Teachers change this robot's cells through a hatch in its underside. Design the cover that closes it. Take the centre of the hatch as the datum, y along the cells.

The hatch is 39 × 68 mm, in a flat plate with M3 threads at (0, ±39.5). Two 44 g cells, 65 mm long, lie above it at x = ±9.55, their undersides 1.4 mm above the plate's lower face. The cover must hold them up through two foam strips, 11 × 56 mm and 2 mm thick, one under each cell. The cells warm up in use and need air.

Screwdriver paths to the hip drives must stay open beside the cover. They are 4 mm wide and reach in to (±21.75, 0) and, at 45°, to (±16.2, ±41.2). A screw head of 5.6 mm diameter stands at (0, 49). The robot walks over 10 mm obstacles with the plate 17.5 mm above the table, so keep it flat. Yearly need: 3,000.

A flat lid costs the least ground clearance, so this is 1.2 mm 6061-T6 sheet, laser cut and screwed up from below with two M3 screws.

It measures 42 × 88 mm. That overlaps the hatch by 1.5 mm at each side and 10 mm at each end, where the screws are. The half width of 21 mm stops 0.75 mm short of the middle driver paths. Square corners would cover the four angled paths; chamfers of 11 mm leave them 2.4 mm clear.

With the cover tight, the foam is squeezed from 2.0 to 1.4 mm, or 30%, which keeps the cells up and off the metal.

Four vents, each 15 × 6 mm, stand in one row along the middle. They open into the groove between the cells and miss the foam strips by 1 mm, so the strips keep their full support.

The part in CadQuery (millimetres):

```python
"""Battery cover."""

import cadquery as cq

THIN_SHEET = 1.2
M3_CLEAR = 3.2
COVER, COVER_CHAMFER, COVER_HOLES = (42.0, 88.0), 11.0, [(0, 39.5), (0, -39.5)]
VENT, VENT_PITCH, VENTS = (15.0, 6.0), 18.0, 4  # one row, between the cells

cover = (
    cq.Workplane("XY")
    .box(*COVER, THIN_SHEET, centered=(True, True, False))
    .edges("|Z")
    .chamfer(COVER_CHAMFER)
    .edges("|Z")
    .fillet(2)
    .faces(">Z")
    .workplane(origin=(0, 0, 0))
    .rarray(1, VENT_PITCH, 1, VENTS)
    .slot2D(*VENT, angle=90)
    .cutThruAll()
    .faces(">Z")
    .workplane(origin=(0, 0, 0))
    .pushPoints(COVER_HOLES)
    .hole(M3_CLEAR)
)

result = cover
```
